Each valve pocket in a pump's brass manifold needs a closure that also holds its valve down. Measure from the manifold's face, z = 0, negative inwards.

- The mouth is 26 mm across and 3.5 mm deep, for a seal, and chamfered to 27.2 mm at the face.
- Below it an M24 × 1.5 thread runs to z = −15.5, in a pocket 36 mm deep.
- The valve's cage stands on the pocket's floor with its top at z = −16. It must not lift.
- The pockets lie 40 mm apart in a row, and the closures are undone with a common spanner when valves are changed.

Cold water with some detergent pulses between suction and 138 bar, 1,550 times a minute. With five to a pump, we use 10,000 a year.

Ten thousand identical round parts with a spanner grip suit hexagon bar. I choose free-cutting brass C360, which stands up to water and detergent. The plug is turned and threaded, and the hexagon stays as it is drawn.

The hexagon is 30 mm across flats and 9 mm high. It has to seat on the face outside the 27.2 mm mouth, yet its 34.6 mm corners must pass the next plug 40 mm away.

The shank is 16 mm long, so its nose meets the cage just as the head seats. Under the head it is relieved to 21.8 mm for 3.5 mm. This frees the threading tool and makes the inner wall of the seal's room: a 2.5 mm O-ring is squeezed into 2.1 mm there.

Pressure on the 26 mm circle pushes with 531 × 13.8 = 7.3 kN. The thread carries it over more than 9 mm of length. The relieved neck lies outward of the thread, so besides the pull of tightening it only holds the head against the seal's push: (531 − 373) × 13.8 = 2.2 kN, or 6 MPa.

The model, in OpenSCAD:

```openscad
// Valve plug.

$fn = 96;
eps = 0.01;

M24F = [24, 1.5];
POCKET = 36;
VALVE_L = 20;
PLUG_AF = 30;
PLUG_HEAD = 9;

PLUG_L = POCKET - VALVE_L;
PLUG_RELIEF = [21.8, -3.5];
PLUG_SHANK = [
    [21.8, -PLUG_L],
    [21.8, 2 - PLUG_L],
    [M24F[0], 3.1 - PLUG_L],
    [M24F[0], PLUG_RELIEF[1]],
    PLUG_RELIEF,
    [PLUG_RELIEF[0], eps],  // runs into the head
];
PLUG_TOP = [[PLUG_AF - 1, PLUG_HEAD], [PLUG_AF + 6, PLUG_HEAD - 2]];

// A closed outline of [diameter, z], revolved about z.
module turned(profile) {
    rotate_extrude()
        polygon([for (p = profile) [p[0] / 2, p[1]]]);
}

module plug() {
    intersection() {
        cylinder(d = PLUG_AF / cos(30), h = PLUG_HEAD, $fn = 6);
        turned([[0, 0], [0, PLUG_HEAD], each PLUG_TOP, [PLUG_AF + 6, 0]]);
    }
    turned([[0, -PLUG_L], each PLUG_SHANK, [0, eps]]);
}

plug();
```
